Please design the shell of a rack air probe. It fixes to the post, carries the circuit board and lets air reach the sensor. Datum, in mm: x from the fixing end toward the cable, y from the middle, z up from the post.

- Post: M6 screw (head 12) or 4.8 tie, at x 6.5.
- Board: 25×10×1 from x 19, underside z 3.5; 1.7 holes at (22, 2) and (39.2, 0); sensor near x 26.
- Closing plate, same plastic: 43.2×12.2×1.5, corners 1.4, from x 15.4, z 0.3. Four air slots centred on x 31, pitch 3.2. Tongue 6.9 wide, x 58.3–59.8, to z 3.85.
- Cable: 6.6×2.3 plus a 0.1 ridge along one face, jacket wall 0.7, leaves at x 60, z 5. The plate's teeth reach z 4.2 (x 49.5, 52) and 2.7 (x 55.3).

Cable tugs: 20 N, any direction. Dry air to 50 °C, V-0, openings under 2. 20,000 yearly, two-half moulds.

The shell is injection moulded in flame-retardant ABS, with every feature along the mould's pull.

The tug away from the post sizes the tab. Bearing on its end and on the screw head's front edge, it sees 76 N × 8.5 mm = 646 Nmm beside the hole. At 3.5 mm thick that is about 37 MPa, near ABS's yield of about 40, and on a tie it is 49. At 50 °C, where ABS yields at about 30, a tab that thin misses the 20 N on either. So the tab is 5 mm thick, which brings the stress beside the hole to about 18 MPa on the screw and 24 on a tie, both below the 30.

Four 1.5 mm slots in the roof face the plate's, within the opening limit.

Two ribs stop the board at z 4.5. Their 1.5 mm studs pass through its holes and are formed into heads by heat.

Three upper teeth end 1.6 mm above the plate's, so each side bites 0.35 mm, half the jacket's wall. Their square faces meet an outward pull.

The plate drops into a rebate with 0.1 mm of play. As moulded, its shoulder has a 0.35 mm ridge for ultrasonic welding.

The model, in CadQuery:

```python
"""Cover. The shell with its tab. As moulded, its studs are straight and the energy director stands on its shoulder. Built here as assembled: the studs headed, the director melted."""

from math import radians, tan
import cadquery as cq

HEAD_L, HEAD_W, HEAD_H = 60, 15, 10
TAB_L, TAB_R = 14, 1  # one moulding with the cover's shell, rounded at its root and corners
TAB_T = 5  # holds a 20 N tug on the cable at 50 C, on the screw or a tie
TAB_HOLE, HOLE_X = 7, 6.5  # clears the M6 cage-nut screw of a 19 inch rack, or a cable tie
NOSE_L, NOSE_DROP, TAIL_L, TAIL_DROP, EDGE_BEVEL = 4.5, 3, 2.5, 1.5, 0.7
VENTS, VENT_X, VENT_PITCH = 4, 31, 3.2
VENT_W, VENT_L, GROOVE_DEPTH = 1.5, 10, 0.4
WALL, PLAY, RIB_L, RIB_T, ROOT_R = 2, 0.1, 8, 1.1, 0.4
DRAFT, SHUT_DRAFT = 1, 3  # the steeper one where the mould's halves shut on each other
ROOF = HEAD_H - WALL
SKIRT, BASE_Z, BASE_T = 1.3, 0.3, 1.5
SEAT_Z = BASE_Z + BASE_T
DIRECTOR_W, DIRECTOR_H, DIRECTOR_ANGLE = 0.5, 0.35, 60  # the ridge on the shoulder that melts into the seam
BOARD_Z = 3.5
BOARD_T = 1
STUDS, STUD_RIBS = ((22, 2), (39.2, 0)), ((RIB_T, RIB_L), (3.4, RIB_T))
STUD_D = 1.5
STUD_PROUD = 2.4
STAKE_D, STAKE_H, STAKE_SLOPE = 3, 0.8, 30  # the head that the stud's end is formed into
BOARD_TOP = BOARD_Z + BOARD_T
CABLE_W = 6.6
CABLE_T = 2.3
RIDGE_H = 0.1  # the cable's ridge, along the middle of one face
CABLE_Z = 5
DOG_LEG, BITE, TOOTH_LAND = 1.5, 0.35, 0.5
GRIPS = ((49.5, CABLE_Z), (52, CABLE_Z), (55.3, CABLE_Z - DOG_LEG))
NOTCH_W = CABLE_W + 4 * PLAY


def lean(height, draft=DRAFT):
    return height * tan(radians(draft))


def drafted_round(d, height, draft, foot, direction=(0, 0, 1)):
    return cq.Solid.makeCone(d / 2, d / 2 - lean(height, draft), height, cq.Vector(*foot), cq.Vector(*direction))


def drafted_rib(x, length, width, tip, root_z):
    """A rib that hangs from its root and has the given length and width at its tip."""
    height = root_z - tip
    spread = 2 * lean(height, DRAFT / 2)
    return (
        cq.Workplane(origin=(x, 0, root_z))
        .rect(length + spread, width + spread)
        .extrude(-height, taper=DRAFT / 2)
    )


def plan(inset, z=0):
    """The outline of the head behind its tab, an inset within the cover's walls."""
    corner = WALL + 2 * ROOT_R
    return (
        cq.Workplane(origin=((TAB_L + HEAD_L) / 2, 0, z))
        .rect(HEAD_L - TAB_L - 2 * corner, HEAD_W - 2 * corner)
        .offset2D(corner - inset)
    )


def vent_row(z, length):
    return (
        cq.Workplane(origin=(VENT_X, 0, z))
        .rarray(VENT_PITCH, 1, VENTS, 1)
        .rect(VENT_W - 2 * ROOT_R, length - 2 * ROOT_R)
        .offset2D(ROOT_R)
    )


def rib_roots(part, z):
    """The edges where ribs and studs stand on the flat at that height."""
    flats = [face for face in part.faces("|Z").vals() if abs(face.Center().z - z) < PLAY]
    return [edge for flat in flats for wire in flat.innerWires() if abs(wire.Center().x - VENT_X) > VENTS * VENT_PITCH / 2 for edge in wire.Edges()]


def tooth(x, z, root_z):
    """An upper saw tooth on its rib: square to the pull, ramped toward the cable's exit."""
    ramp = RIB_T - TOOTH_LAND
    tip = z + CABLE_T / 2 - BITE
    return drafted_rib(x, RIB_T, RIB_L, tip, root_z).faces("<Z").edges(">X").chamfer(ramp)


def cover_outside():
    """The cover before it is hollowed: tab, nose and tail, bevels, four grooves over top and sides, and a vent in each."""
    groove_floor = (
        cq.Workplane(origin=(VENT_X, 0, 0))
        .rect(HEAD_L, HEAD_W - 2 * GROOVE_DEPTH)
        .extrude(HEAD_H - GROOVE_DEPTH, taper=DRAFT)
        .faces(">Z").edges().chamfer(EDGE_BEVEL - GROOVE_DEPTH / 2)
    )
    grooves = (
        vent_row(HEAD_H, HEAD_W + 1).extrude(-HEAD_H, taper=DRAFT / 2)
        .cut(groove_floor)
        .union(vent_row(HEAD_H, VENT_L).extrude(-WALL, taper=DRAFT / 2))
    )
    nose_z, tail_z = HEAD_H - NOSE_DROP, HEAD_H - TAIL_DROP
    outline = cq.Sketch().rect(HEAD_L, HEAD_W).vertices("<X").fillet(TAB_R).reset()
    side = (
        cq.Workplane("XZ", origin=(0, HEAD_W, 0))
        .polyline([(0, 0), (HEAD_L, 0), (HEAD_L - lean(tail_z, SHUT_DRAFT), tail_z), (HEAD_L - TAIL_L, HEAD_H), (TAB_L + NOSE_L, HEAD_H),
                   (TAB_L + lean(nose_z), nose_z), (TAB_L, TAB_T), (0, TAB_T)])
        .close()
        .extrude(2 * HEAD_W)
        .edges(cq.selectors.NearestToPointSelector((TAB_L, 0, TAB_T))).fillet(TAB_R)
    )
    return (
        cq.Workplane(origin=(HEAD_L / 2, 0, 0))
        .placeSketch(outline)
        .extrude(HEAD_H, taper=DRAFT)
        .intersect(side)
        .edges()
        # Leaves out the foot and the tab's upright corners, whose middles lie at half its thickness
        .filter(lambda e: e.Center().z > TAB_T / 2 + PLAY and (abs(e.Center().y) > 1 or e.Center().x < 1))
        .chamfer(EDGE_BEVEL)
        .cut(grooves)
    )


as_moulded = False

nose_wedge = (
    cq.Workplane("XZ", origin=(TAB_L + NOSE_L + WALL / 4, HEAD_W, ROOF))
    .polyline([(0, 0), (-NOSE_L, 0), (-NOSE_L, -NOSE_DROP)])
    .close()
    .extrude(2 * HEAD_W)
)
room = (
    plan(WALL).extrude(ROOF, taper=DRAFT)
    .cut(nose_wedge)
    .edges().filter(lambda e: e.BoundingBox().zmin > 1).fillet(ROOT_R)
)
cover = (
    cover_outside()
    .cut(room)
    .cut(drafted_round(TAB_HOLE + 2 * lean(TAB_T, SHUT_DRAFT), TAB_T, SHUT_DRAFT, (HOLE_X, 0, 0)))
)

# Rebate for the base
cover = cover.cut(plan(SKIRT).extrude(SEAT_Z, taper=DRAFT))
if as_moulded:
    crest = (SKIRT + PLAY + WALL) / 2 + lean(SEAT_Z)
    director = (
        plan(crest - DIRECTOR_W / 2, SEAT_Z).extrude(-DIRECTOR_H, taper=DIRECTOR_ANGLE / 2)
        .cut(plan(crest + DIRECTOR_W / 2, SEAT_Z).extrude(-DIRECTOR_H, taper=-DIRECTOR_ANGLE / 2))
    )
    cover = cover.union(director)

# Notch that guides the cable and takes the base's tongue
notch_h = CABLE_Z + CABLE_T / 2 + RIDGE_H + PLAY
notch_foot = NOTCH_W / 2 + lean(CABLE_Z)
notch_top = notch_foot - lean(notch_h)
notch = (
    cq.Workplane("YZ", origin=(HEAD_L, 0, 0))
    .polyline([(-notch_foot, 0), (notch_foot, 0), (notch_top, notch_h), (-notch_top, notch_h)])
    .close()
    .extrude(-WALL - 2 * ROOT_R)
    .faces(">Z").edges("|X").fillet(CABLE_T / 2)
)
cover = cover.cut(notch)

# Teeth for the cable, and the board's studs on their ribs
for x, z in GRIPS:
    cover = cover.union(tooth(x, z, ROOF))
foot = BOARD_Z - STUD_PROUD if as_moulded else BOARD_Z
for (x, y), rib in zip(STUDS, STUD_RIBS):
    cover = cover.union(drafted_rib(x, *rib, BOARD_TOP, ROOF))
    cover = cover.union(drafted_round(STUD_D - 2 * lean(BOARD_Z - foot, DRAFT / 2), ROOF - foot, -DRAFT / 2, (x, y, foot)))
    if not as_moulded:
        cover = cover.union(drafted_round(STAKE_D, STAKE_H, STAKE_SLOPE, (x, y, foot), (0, 0, -1)))
cover = cover.newObject(rib_roots(cover, ROOF)).fillet(ROOT_R)

result = cover
```
